A plug-in module is locked by this sliding part, which must stand 5 mm out of the module's side into a slot 10 deep and 5 high, hold 60 N there, and withdraw flush. Distances are inward from the side face and forward from a back plate: the channel is 10 deep (13.5 at the finger), reaches 6.8 above and below the bolt's axis, and narrows to 4.6 high at the side face. A handle finger moves toward the plate; shut, its head spans 34.5 to 46.1 inward with both corners 1.2 from the plate, and lies from 3 below to 1.5 above the axis. It must throw the bolt, snap home, and pull a pinched bolt back by its 38° inner flank. A fixed post, 8 high, stands 10.6 to 12.6 inward; an 8 mm spring of about 8 N, 13.2 long when locked, presses from it to draw the bolt in. Yearly need: 3,000.

Ramp, snap, spring pocket and tongue can all be one moulding, so the bolt is injection-moulded in PA6-GF30, drafted 0.5° from the back.

The finger's outer corner runs down a 38° ramp. Over 7.6 mm of depth it gives 6 mm sideways: 5.3 of throw, 0.5 for the crest and a little spare. The corner then snaps behind that crest, whose back slopes at 30°.

A frame with 2.2 mm walls encloses the spring and the post. Its end wall meets the post after 5.3 mm, with the tongue 0.3 inside the side face.

A 3 mm thick bridge passes 0.5 under the finger to an eye bored 3 mm. A steel pin pressed in there meets the finger's inner flank and draws a pinched bolt back.

The tongue is 9.4 x 4 with a 0.7 lead-in. At 60 N and 5 mm reach it sees 300 / 59 = 5 MPa.

The part in CadQuery (millimetres):

```python
"""Latch bolt, locked. x = 0 is the module's middle and the side face is x = 51.5; y runs forward from the back plate, and z = 0 is the bolt's axis."""

import math
import cadquery as cq

W = 103
DRAFT = 1
GAP = 0.3
BOLT_D = 9.4
BOLT_T = 4
BOLT_OUT = 5
BOLT_TIP = 0.7
BOLT_FRAME, BOLT_H, BOLT_WALL = (23.5, 48.4), 13, 2.2
SPRING_X = BOLT_FRAME[0] + BOLT_WALL
CAM_X, CAM_Y, RAMP = (5.4, 17), 1.2, 38  # the finger's head: its right corner throws the bolt, its left flank draws it back
DETENT, DETENT_SLOPE = 0.5, 30  # that corner snaps over a crest on the bolt, so the spring keeps the handle shut
RETURN_AT = (8.3, 9.8)
RETURN_D = 3
EYE_R = 3
BRIDGE_T = 3
CREST = (CAM_X[1] - DETENT, CAM_Y + DETENT / math.tan(math.radians(DETENT_SLOPE)))


def drafted(xs, zs, y0, y1, radius=0, draft=DRAFT):
    """A prism that narrows from y0 to y1."""

    def section(less):
        sketch = cq.Sketch().rect(xs[1] - xs[0] - 2 * less, zs[1] - zs[0] - 2 * less)
        return sketch.vertices().fillet(radius - less).reset() if radius else sketch

    less = abs(y1 - y0) * math.tan(math.radians(draft))
    return (
        cq.Workplane("XZ", origin=(sum(xs) / 2, y0, sum(zs) / 2))
        .placeSketch(section(0), section(less).moved(cq.Location(cq.Vector(0, 0, y0 - y1))))
        .loft(ruled=True)
    )


def run(step, angle):
    """How far along y a slope of this angle needs for a step in x."""
    return step / math.tan(math.radians(angle))


y0, y1, tip, (x, y) = GAP, GAP + BOLT_D, W / 2 + BOLT_OUT, RETURN_AT

# ramp, crest and back slope at the tail, lead-in at the tongue
bolt = (
    cq.Workplane("XY", origin=(0, 0, -BOLT_T))
    .polyline([
        CREST,
        (CREST[0] + run(CREST[1] - y0, 90 - DETENT_SLOPE), y0),
        (tip, y0),
        (tip, y1 - BOLT_TIP),
        (tip - BOLT_TIP, y1),
        (CREST[0] + run(y1 - CREST[1], 90 - RAMP), y1),
    ])
    .close()
    .extrude(2 * BOLT_T)
    .intersect(drafted((0, tip), (-BOLT_T / 2, BOLT_T / 2), y0, y1, draft=0.5))
)

# passes under the finger and carries the return pin
base = cq.Workplane("XY", origin=(0, 0, -BOLT_H / 2))
bridge = (
    base.polyline([(x - EYE_R - 0.2, y0), (SPRING_X, y0), (SPRING_X, y1), (x - EYE_R, y1)])
    .close()
    .extrude(BOLT_H)
    .union(base.center(x, y).circle(EYE_R).extrude(BOLT_H))
    .cut(base.center(x, y).circle(RETURN_D / 2).extrude(BOLT_H))
    .intersect(drafted((0, tip), (-BOLT_H / 2, BRIDGE_T - BOLT_H / 2), y0, y + EYE_R, draft=0.5))
)

result = (
    bolt.union(bridge)
    .union(drafted(BOLT_FRAME, (-BOLT_H / 2, BOLT_H / 2), y0, y1, 1.5, 0.5))
    .cut(drafted((SPRING_X, BOLT_FRAME[1] - BOLT_WALL), (BOLT_WALL - BOLT_H / 2, BOLT_H / 2 - BOLT_WALL), y0, y1, 0.6, 0.5))
)
```
